The undercarriage of a cargo drone hangs from the frame plate on four of these. Datum: a point on the axis of a horizontal 20 mm cross tube, which the part holds for good.

The plate's underside is 90 mm above the axis. It is 2.5 mm thick and has holes for two M4 × 10 screws, 5 mm outboard of the datum and 6 mm to either side of the tube's axis. At two of the four places a screw head, 5.7 mm wide and 1.7 high, sticks out of the plate 8 mm inboard, over the tube. A 12 mm payload rail crosses at right angles, 32 mm above the datum and 3.5 mm inboard. It must slide out for changes, and is locked by an M4 dog-point screw from the outboard side. A leg clamp butts on the outboard face at 14 mm. Inboard, the edge of a battery tray lies 15 mm from the datum.

A hard landing pushes the tube up with 710 N and the rail down with 278 N. We need 400 a year.

The forces are vertical and small for the height: 710 N on two walls of 2.5 × 28 mm is 5 MPa. So I mill a hollow frame from 6061, 26 mm wide and 28 along the tube, and leave metal only where something is held.

At the bottom a ring with a 20.1 mm bore takes the cross tube with glue, and a 3 mm cross hole takes a spring pin that fixes place and angle. Two windows, 11 and 42 mm high, leave a 16 mm block between them for the rail. Its bore is 12.1 mm, so the rail slides, and an M4 thread from the outboard face takes the dog-point screw. The top flange is 8 mm thick, since 7.5 mm of each M4 screw is left below the plate. A pocket 6.5 mm wide and 2.5 deep clears the screw head.

The model, in CadQuery:

```python
"""Hanger. The origin is the datum on the cross tube's axis; y points up, z outboard along the tube."""

import cadquery as cq

ARM_Z = 460  # centre line above the floor
ARM_H = 52
WASHER_T = 0.5
PLATE_T = 2.5
FLOOR_Z = ARM_Z - ARM_H / 2 - WASHER_T
LOWER_Z = FLOOR_Z - PLATE_T
HANGER_POST = (73, -160)
LEAD_IN = 0.5
CROSS_Z = 341
CROSS_D = 20
PIN_D = 3
RAIL_X = 77.5
RAIL_Z = 373
RAIL_D = 12
GLUE_GAP = 0.1  # on the diameter
HANGER_X, HANGER_W, HANGER_H, HANGER_WALL, HANGER_FLANGE = 81, 28, LOWER_Z - CROSS_Z, 2.5, 8
HANGER_SCREWS = [(-6, 5), (6, 5)]  # across and along the tube
HEAD_ROOM = (6.5, 2.5)  # pocket for a post's screw head
RING_R = 13

rail, inner = RAIL_Z - CROSS_Z, 2 * (RING_R - HANGER_WALL)

hanger = (
    cq.Workplane("XY")
    .moveTo(-RING_R, 0)
    .threePointArc((0, -RING_R), (RING_R, 0))
    .lineTo(RING_R, HANGER_H)
    .lineTo(-RING_R, HANGER_H)
    .close()
    .extrude(HANGER_W / 2, both=True)
)

# bores for the cross tube and the rail, each with a lead-in at both mouths
cross_bore = cq.Workplane("XY").circle((CROSS_D + GLUE_GAP) / 2).extrude(HANGER_W / 2, both=True)
rail_bore = (
    cq.Workplane("YZ")
    .center(rail, RAIL_X - HANGER_X)
    .circle((RAIL_D + GLUE_GAP) / 2)
    .extrude(RING_R, both=True)
)
for bore in (cross_bore, rail_bore):
    hanger = (
        hanger.cut(bore)
        .edges("%CIRCLE")
        .edges(cq.selectors.RadiusNthSelector(0))
        .chamfer(LEAD_IN)
    )

for low, high in ((RING_R, rail - RAIL_D / 2 - 2), (rail + RAIL_D / 2 + 2, HANGER_H - HANGER_FLANGE)):  # windows
    window = (
        cq.Workplane("XY")
        .box(inner, high - low, HANGER_W)
        .edges("|Z")
        .fillet(5)
        .translate((0, (low + high) / 2, 0))
    )
    hanger = hanger.cut(window)

# screws and head pocket, down from the top
top = cq.Workplane("XZ", origin=(0, HANGER_H, 0))
screws = top.pushPoints(HANGER_SCREWS).circle(4 / 2).extrude(HANGER_FLANGE + 3)
head_d, head_depth = HEAD_ROOM
head_room = (
    cq.Workplane("XZ", origin=(0, HANGER_H, HANGER_POST[0] - HANGER_X))
    .circle(head_d / 2)
    .extrude(head_depth)
)

# cross pin, and the rail's screw from outboard
pin = cq.Workplane("YZ").circle(PIN_D / 2).extrude(RING_R, both=True)
rail_screw = cq.Workplane("XY", origin=(0, rail, 0)).circle(4 / 2).extrude(HANGER_W / 2)

hanger = hanger.cut(screws).cut(head_room).cut(pin).cut(rail_screw)

result = hanger
```
